- Covers the opening through which a dealer reaches the fuses and main plug of an outdoor patrol robot.
- Datum: the opening's centre, on a flat plastic roof. The opening is 180 x 150 mm, the longer side across the robot.
- Eight M4 threaded standoffs rise 2 mm above the roof, at 102 mm to each side and 87 mm to front and rear: four corners and four mid-sides.
- Seal: foam tape, 3 mm thick and 6 mm wide, 194 x 164 mm outside, to be squeezed to 2 mm.
- Room: the mast stands 114 mm in front; the roof ends 110 mm behind and 126 mm to each side.
- Rain and hose spray, IP55; handled bare-handed.
- 100 a year.

The roof is flat and the standoffs set the tape's squeeze, so the lid need only be a flat plate that stays flat. I use 2 mm aluminium 5052, 220 x 190 mm. It overlaps the opening by 20 mm all round and stays clear of the mast and the roof's edges.

Eight 4.5 mm holes match the standoffs. With a screw every 87 to 102 mm, the soft foam can't bow the plate between them. The holes lie outside the tape, so water at a screw is still outside the seal. Their centres lie 8 mm from the edge.

A pressed lid would need tooling that 100 a year can't repay. This one is laser-cut with 8 mm corners, tumbled so its edges don't cut hands, and powder coated white.

The model, in CadQuery:

```python
"""Service lid. Its underside lies on z = 0, 2 mm above the roof; x runs across the robot."""

import cadquery as cq

LID = (220, 190, 2)
LID_SCREWS = [(x, y) for x in (-102, 0, 102) for y in (-87, 0, 87) if x or y]
CLEAR = {3: 3.4, 4: 4.5, 5: 5.5, 6: 6.6, 8: 9, 10: 11}


def flat_plate(size, *drilled):
    """A plate with rounded corners; drilled: a diameter and its places."""
    plate = (
        cq.Workplane("XY")
        .box(*size, centered=(True, True, False))
        .edges("|Z")
        .fillet(min(8, size[0] / 6))
    )
    for d, places in drilled:
        plate = plate.cut(
            cq.Workplane("XY").pushPoints(places).circle(d / 2).extrude(size[2])
        )
    return plate


result = flat_plate(LID, (CLEAR[4], LID_SCREWS))
```
